A robot's lower arm is a fork. This part closes its left side, seen from the front, and carries the cables upward.

Datum: shoulder axis on the inner face; x inward, y back, z up the arm.
- Arm's flange: Ø92 at z 117.5, with six M4 threads and two 4 mm dowels on Ø82. The dowels stand at front and back, the threads every 60°, the first 30° from a dowel. The flange's 65 mm bore holds the elbow's motor, whose leads reach it through this part.
- Bearings: 120 × 13 at z 0, 65 × 7 at z 270. Each starts at x −1, runs outward and needs 2 mm behind it for a spring washer. The part must not force them out of line.
- M4 threads for two stop pads at (±28.8, 68.3).
- Elbow stop pin, Ø10 × 30, at (−21.9, 209.9), standing 10 mm inward; 1.3 kN.
- Two bundles of up to 12 mm enter through one bearing and leave through the other. Each is tied to a mount on the outside of the joint; M4 threads at (±18.8, 152.8).
- A cover closes the outside at x −42, leaning 3° inward toward the top; M3 screws at (±40, −40), (±45.5, 170), (±31, 302).
- Zero marks on the inner face: for the shoulder at the front edge at z 0, for the elbow at the top edge.
- The arm swings 110° each way, and a little further as its stops give, past the collar under the shoulder: Ø204 round the upright axis at x 54, its top at about z −85 below the inner face and −99 at the rim.
- 2,500 a year.

Two bearing seats, a cable channel and a cover rim ask for a trough. It is gravity die cast in A356, for which the volume pays.

The floor is 7 mm thick, and walls of about 5 mm rise to the leaning cover face. The seats are 16 and 10 mm deep: 1 mm of gap, the bearing, and 2 mm for the washer. About 3 mm of metal closes each from behind, round an opening for the cables.

At the joint an 8 mm pad takes the six M4 screws. The two dowel holes get their last cut at assembly, once the plate has settled on both bearings, so that it doesn't strain them.

The stop pin sits 20 mm deep in its own boss. With 1.3 kN acting 5 mm above the face, the hole's edge sees about 35 MPa.

The outline is round at the shoulder, radius 66, and narrows to 106 mm wide further up.

CAD program (CadQuery, mm):

```python
"""Lower arm plate. The axes point as in the brief, but the origin lies 54 mm further inward: the inner face is at x = -54."""

import math
import cadquery as cq


def polar(r, angle, at=(0, 0)):
    return at[0] + r * math.cos(math.radians(angle)), at[1] + r * math.sin(math.radians(angle))


def circle_of(d, count, start=0, at=(0, 0)):
    return [polar(d / 2, start + 360 * k / count, at) for k in range(count)]


def both_u(*points):
    return [(s * u, v) for u, v in points for s in (-1, 1)]


def inward(x):
    """A workplane that faces +x, with y to its right and z up."""
    return cq.Workplane("YZ", origin=(x, 0, 0))


def outward(x):
    """A workplane that faces -x, with -y to its right and z up."""
    return cq.Workplane(cq.Plane(origin=(x, 0, 0), xDir=(0, -1, 0), normal=(-1, 0, 0)))


ARM_LENGTH = 270
STOCK = 1.5
DRAFT = 1.5
WALL = 5
DOWEL_SLIP = 4.03  # stock reamer, for the piece that slides on to the dowels
MARK_DEPTH = 0.8
ELBOW_CENTRES = 152.5
STOP_PIN_PRESS = 9.98
STOP_PAD_SCREW = -4
ARM_INSIDE = 54
SHOULDER_STOP_R = 74
SHOULDER_PAD_ANGLE = 64
ARM_ROOT_R, ARM_TIP_R, ARM_SEAM, ARM_LEAN, ARM_FLOOR = 66, 53, 96, 3, 61
ARM_WAIST, ARM_WAIST_R = 105, 350  # the cheeks narrow early, to pass the collar while the stops give
CROSS_AT = (0, ARM_LENGTH - ELBOW_CENTRES)
CROSS_BORE = 65
CROSS_FLANGE = 92
ARM_COVER_POINTS = both_u((40, -40), (45.5, 170), (31, 302))
ROOT_SEAT_D, ROOT_SEAT_DEPTH = 120, 16
TIP_SEAT_D, TIP_SEAT_DEPTH = 65, 10
TIP_AT = (0, ARM_LENGTH)
SIDE_PAD = 62
SIDE_BOSS, ELBOW_STOP_R, ELBOW_STOP_ANGLE = 67, 64, 250
STOP_PAD_AT = polar(SHOULDER_STOP_R, SHOULDER_PAD_ANGLE)
SIDE_PAD_POINTS = both_u(polar(STOP_PAD_SCREW, SHOULDER_PAD_ANGLE - 90, STOP_PAD_AT))
SIDE_STOP_AT = polar(ELBOW_STOP_R, ELBOW_STOP_ANGLE, TIP_AT)
SIDE_STOP_DEPTH = 20
SIDE_TIE_POINTS = both_u(polar(40, 62, CROSS_AT))


def arm_outline(root, tip):
    """The lower arm from the side: round at both ends, and parallel from its waist upward."""
    lean = math.degrees(math.atan2(ARM_WAIST, tip) - math.acos(root / math.hypot(tip, ARM_WAIST)))
    u, v = polar(root, lean)
    r = ARM_WAIST_R - tip
    centre = (tip + r, ARM_WAIST + r * math.tan(math.radians(lean / 2)))
    low, mid, high = (polar(r, 180 + a, centre) for a in (lean, lean / 2, 0))
    wire = (
        cq.Workplane("XY")
        .moveTo(-u, v)
        .threePointArc((0, -root), (u, v))
        .lineTo(*low)
        .threePointArc(mid, high)
        .lineTo(tip, ARM_LENGTH)
        .threePointArc((0, ARM_LENGTH + tip), (-tip, ARM_LENGTH))
        .lineTo(-high[0], high[1])
        .threePointArc((-mid[0], mid[1]), (-low[0], low[1]))
        .close()
        .val()
    )
    return cq.Sketch().face(wire)


def arm_trough(step):
    """The room under an arm cover; round the shoulder its floor rises to the step."""
    upper = (
        arm_outline(ARM_ROOT_R - WALL, ARM_TIP_R - WALL + 0.5)
        .push(ARM_COVER_POINTS)
        .circle(11 / 2, mode="s")
        .reset()
        .clean()
        .vertices()
        .filter(lambda v: any(math.dist(v.toTuple()[:2], p) < 6 for p in ARM_COVER_POINTS))
        .fillet(4)
        .reset()
    )
    top = ARM_SEAM + 10
    room = inward(-top).placeSketch(upper).extrude(top - ARM_FLOOR, taper=DRAFT)
    hub_r = ARM_ROOT_R - 3
    hub_u = math.sqrt(hub_r**2 - 30**2)
    hub = (
        outward(-ARM_FLOOR)
        .moveTo(-ARM_ROOT_R, -70)
        .lineTo(ARM_ROOT_R, -70)
        .lineTo(ARM_ROOT_R, 30)
        .lineTo(hub_u, 30)
        .threePointArc((0, hub_r), (-hub_u, 30))
        .lineTo(-ARM_ROOT_R, 30)
        .close()
        .extrude(step - ARM_FLOOR, taper=DRAFT)
    )
    return room.cut(hub)


def boss(d, at, top, draft):
    """A round boss that stands on the floor of the trough."""
    return outward(-ARM_FLOOR).center(-at[0], at[1]).circle(d / 2).extrude(top - ARM_FLOOR, taper=draft)


# The cast room, with its bosses and openings
room = (
    arm_trough(ARM_INSIDE + ROOT_SEAT_DEPTH + 3)
    .cut(boss(TIP_SEAT_D + 14, TIP_AT, SIDE_BOSS, 3))
    .cut(boss(22, SIDE_STOP_AT, ARM_INSIDE + SIDE_STOP_DEPTH, 3))
    .cut(boss(CROSS_FLANGE, CROSS_AT, SIDE_PAD + STOCK, 10))
)
for d, at in ((100, (0, 0)), (58, TIP_AT), (CROSS_BORE - 1, CROSS_AT)):
    room = room.union(inward(-76).center(*at).circle(d / 2).extrude(76 - ARM_INSIDE + STOCK, taper=2))

part = (
    outward(STOCK - ARM_INSIDE)
    .placeSketch(arm_outline(ARM_ROOT_R, ARM_TIP_R))
    .extrude(ARM_SEAM + 10 - ARM_INSIDE + STOCK, taper=DRAFT)
    .cut(room)
)

# The leaning face that the arm cover lies on
lean = math.radians(ARM_LEAN)
seam = cq.Plane(origin=(-ARM_SEAM, 0, 0), xDir=(0, -1, 0), normal=(-math.cos(lean), 0, math.sin(lean)))
part = part.cut(cq.Workplane(seam).rect(1000, 1000).extrude(50))

# M3 cover holes, 7 deep, on the leaning seam
cover_hole = (
    cq.Workplane("XZ")
    .polyline([(0, 0), (1.5, 0), (1.5, -7), (1.25, -7), (1.25, -7.85), (0, -7.85 - 1.25 * math.tan(math.radians(20)))])
    .close()
    .revolve(360, (0, 0, 0), (0, 1, 0))
    .val()
)
part = part.cut(cq.Workplane(seam).pushPoints(ARM_COVER_POINTS).eachpoint(lambda loc: cover_hole.moved(loc), True))

# Pad for the cross flange, and the inner face
part = part.cut(outward(-SIDE_PAD).center(*CROSS_AT).circle(93 / 2).extrude(4))
part = part.cut(inward(-ARM_INSIDE).center(0, 128).rect(180, 440).extrude(4))

# Bearing seats and holes from the inner face
part = (
    part.copyWorkplane(inward(-ARM_INSIDE))
    .pushPoints([(0, 0)])
    .cskHole(ROOT_SEAT_D, ROOT_SEAT_D + 1, 90, ROOT_SEAT_DEPTH)
    .pushPoints([TIP_AT])
    .cskHole(TIP_SEAT_D, TIP_SEAT_D + 1, 90, TIP_SEAT_DEPTH)
    .pushPoints(circle_of(82, 6, 30, CROSS_AT))
    .hole(4.5)
    .pushPoints(circle_of(82, 2, 0, CROSS_AT))
    .cskHole(DOWEL_SLIP, DOWEL_SLIP + 0.6, 90)
    .pushPoints(SIDE_PAD_POINTS + SIDE_TIE_POINTS)
    .hole(4)
    .pushPoints([SIDE_STOP_AT])
    .cskHole(STOP_PIN_PRESS, STOP_PIN_PRESS + 0.6, 90)
)

# V grooves that run out over an edge; two of them meet when an axis stands at its zero
mark_width = 2 * MARK_DEPTH + 1
root_mark = (
    outward(0.5 - ARM_INSIDE)
    .center(ARM_ROOT_R - 3, 0)
    .slot2D(10 + mark_width, mark_width)
    .extrude(MARK_DEPTH + 0.45, taper=45)
)
tip_mark = (
    outward(0.5 - ARM_INSIDE)
    .center(0, ARM_LENGTH + ARM_TIP_R - 2)
    .slot2D(8 + mark_width, mark_width, 90)
    .extrude(MARK_DEPTH + 0.45, taper=45)
)

result = part.cut(root_mark).cut(tip_mark)
```
